We need the wall ahead of the battery in a combat robot. Just one is needed this year. Measure from the robot's centreline and the steel deck it is welded to.

Behind it, a gusset meets it on each side, 120 to 125 mm out and 61 high. Ahead of it, a 25 mm square rail butts against it on each side, 120 to 145 out, on the deck. The battery lid's underside is 79 up.

The pack is 132 wide and weighs 1.65 kg, with its middle 40.5 up. A head-on hit throws it forward with 825 N. Two pairs of 5.5 mm leads cross the wall 62 up, one pair on the centreline and one 103 to the left. Each runs in rubber edging that fits an opening 20 wide. Their plugs, up to 29 × 14, are already on.

The wall must stop the pack, join gussets and rails, and let leads through with their plugs on.

It is one flat piece of S235, laser cut, because it is welded to the steel round it and needs no bend. Taken as a cantilever only as wide as the pack, it sees 825 × 40.5 = 33,400 Nmm. At 3 mm thick that is 33,400 / 198 = 169 MPa, below 235, and the gussets brace it further.

It is 78 high, 1 mm under the lid. At the deck it is 290 wide, to cover both rails. The sides stand straight for 30 mm, which leaves 5 above each rail for the weld, then lean in to the gussets' outer faces.

A closed hole for the leads would have to pass a 29 mm plug. Two 20 mm notches, open at the top, let them drop in instead. Their round floors lie 52 above the deck, which centres the leads at 62.

The part in OpenSCAD (millimetres):

```openscad
// Bulkhead. x runs to the robot's right from its centreline, y up from the floor, with the deck at y = 24, and z to the tail; the leads drop into its notches with their plugs on.

$fn = 96;

PLATE_T = 5;
BASE_Z = 19;
DECK_Z = BASE_Z + PLATE_T;
GUSSET_X = 120;
BULKHEAD_T = 3;
BULKHEAD_H = 78;
BAR = 25;
RAIL_X = GUSSET_X + BAR / 2;
INNER_STAND_X = GUSSET_X + PLATE_T;
NOTCH_X = [0, -103];  // battery, link
NOTCH_Z = 86;
NOTCH_W = 20;

// A closed outline from its right half.
function mirrored(half) =
    concat(half, [for (i = [len(half) - 1 : -1 : 0]) [-half[i][0], half[i][1]]]);

end = RAIL_X + BAR / 2;
top = DECK_Z + BULKHEAD_H;

module notch() {
    hull()
        for (y = [NOTCH_Z - top, top - NOTCH_Z])
            translate([0, y]) circle(d = NOTCH_W);
}

module bulkhead() {
    linear_extrude(height = BULKHEAD_T)
        difference() {
            polygon(mirrored([[end, DECK_Z], [end, DECK_Z + BAR + PLATE_T], [INNER_STAND_X, top]]));
            for (x = NOTCH_X)
                translate([x, top]) notch();
        }
}

bulkhead();
```
